- Joins two piston rods to the sliding table of an air slide, and carries tooling on its front.
- Datum: table's front face X 0 (X forward), centre line Y 0, machine bed Z 0.
- Table: two M5 cap screws at Y ±19.5, Z 31.
- Rod ends: spools at Y ±12.25, Z 10.75, with a neck 8 mm in diameter and 6.6 long starting at the table's face. An 11 mm flange follows, up to X 9.7. The rods must keep 0.3 mm of play on each side and a little lengthwise.
- The rods are already in place when this part is fitted; it can only come down over them.
- Tooling: two M6 at Y ±17, Z 21.
- A soft bumper plugs into a 5 mm hole, 5 mm long, at Y 0, Z 15.5; its barb needs room in front.
- Thrust 281 N forward, 211 N back.
- Room: 56 wide, Z 2 to 37, the level of the table's top, where the load lies. Yearly need: 2,000.

The rods sit low and the table screws high, so the plate works as a short lever: 281 N × 20.25 mm = 5.7 N m. A thickness of 10 mm takes that easily and also buries the spools' flanges, which end at 9.7 mm.

I mill it from 7075-T6 plate, because the tooling pulls on M6 threads cut straight into the aluminium, and hard anodise it with the threads plugged.

Two slots, 8.6 mm wide, are open at the bottom so that the plate drops over the necks. A 12 mm recess, 3.5 mm deep, takes the flanges and leaves a 6.5 mm web in the 6.6 mm neck. That gives 0.1 mm of float lengthwise and 0.3 mm on each side.

The M5 heads are sunk 5.5 mm, so tooling can lie flat across the front. The bumper's 5 mm hole opens into an 8 mm counterbore for its barb. The plate stops 5 mm above the bed.

CAD program (build123d, mm):

```python
"""End plate. Origin: rear face, centre line, at the level of the base."""

import math
from collections import namedtuple
from build123d import *

Tap = namedtuple("Tap", "d pitch deep drilled")  # a tapped hole: the tap goes to deep, the core hole to drilled
EDGE = 0.3  # broken edges and hole mouths
DRILL_POINT = 140
M5_CLEAR, M5_SINK, SINK_EDGE = 5.5, 9, 0.2
BORE_PITCH = 24.5  # between the two piston rods
BRACKET_SCREW_Z = (5.5, 16)  # the rods lie midway between these two heights
TABLE_W = 50
TABLE_CHAMFER = 2.5
PLATE_SCREW_Y, PLATE_SCREW_Z = 19.5, 31
PLATE_T, PLATE_BOTTOM, PLATE_TOP = 10, 5, 36.5
PLATE_SINK = 5.5
SLOT_W, RECESS_W, RECESS_DEEP = 8.6, 12, 3.5  # slots for the spools on the rod ends
TOOL_Y, TOOL_Z = 17, 21
TOOL_TAP = Tap(6, 1, PLATE_T, PLATE_T)
END_BUMPER_Z, END_BUMPER_D, END_BUMPER_HOLE, END_BUMPER_SINK = 15.5, 8, 5, 5
BORE_Y, BORE_Z = BORE_PITCH / 2, sum(BRACKET_SCREW_Z) / 2
BORES_Y = (-BORE_Y, BORE_Y)
FORWARD = (1, 0, 0)
BACK = (-1, 0, 0)


def outline(corners, plane=Plane.XZ):
    """A sketch through the corners; on XZ they are (radius, z) of a turned piece."""
    with BuildSketch(plane) as sketch:
        Polygon(*corners, align=None)
    return sketch.sketch


def holes(mouths, facing, *steps, edge=EDGE, point=False):
    """Cuts a stepped hole, (diameter, depth) from the mouth inward, at each mouth in a face that looks along facing."""
    first = steps[0][0] / 2
    corners, top = [(0, 0), *[(first + edge, 0)] * bool(edge)], edge
    for d, deep in steps:
        corners += [(d / 2, -top), (d / 2, -deep)]
        top = deep
    corners.append((0, -top - point * steps[-1][0] / 2 / math.tan(math.radians(DRILL_POINT / 2))))
    with BuildPart() as cutter:
        revolve(outline(corners), Axis.Z)
    with Locations(*[Plane(mouth, z_dir=facing) for mouth in mouths]):
        add(cutter.part, mode=Mode.SUBTRACT)


def tapped(mouths, facing, tap, point=True, edge=EDGE):
    """Cuts a tapped hole with its core hole at each mouth."""
    core = [(tap.d - tap.pitch, tap.drilled)] * (tap.drilled > tap.deep)
    holes(mouths, facing, (tap.d, tap.deep), *core, edge=edge, point=point and bool(core))


def end_plate_outline():
    half = TABLE_W / 2
    return [(-half, PLATE_BOTTOM), (half, PLATE_BOTTOM), (half, PLATE_TOP - TABLE_CHAMFER), (half - TABLE_CHAMFER, PLATE_TOP),
            (TABLE_CHAMFER - half, PLATE_TOP), (-half, PLATE_TOP - TABLE_CHAMFER)]


with BuildPart() as plate:
    extrude(outline(end_plate_outline(), Plane.YZ), PLATE_T, dir=FORWARD)
    chamfer(plate.faces().sort_by(Axis.X)[-1].edges(), EDGE)
    for wide, deep in ((SLOT_W, PLATE_T), (RECESS_W, RECESS_DEEP)):
        with BuildSketch(Plane.YZ.offset(PLATE_T)), Locations(*[(y, 0) for y in BORES_Y]):
            SlotCenterToCenter(2 * BORE_Z, wide, rotation=90)
        extrude(amount=-deep, mode=Mode.SUBTRACT)
    holes([(PLATE_T, s * PLATE_SCREW_Y, PLATE_SCREW_Z) for s in (-1, 1)], FORWARD, (M5_SINK, PLATE_SINK), (M5_CLEAR, PLATE_T), edge=SINK_EDGE)
    tapped([(PLATE_T, s * TOOL_Y, TOOL_Z) for s in (-1, 1)], FORWARD, TOOL_TAP)
    holes([(PLATE_T, 0, END_BUMPER_Z)], FORWARD, (END_BUMPER_D, END_BUMPER_SINK))
    holes([(0, 0, END_BUMPER_Z)], BACK, (END_BUMPER_HOLE, PLATE_T))

result = plate.part
```
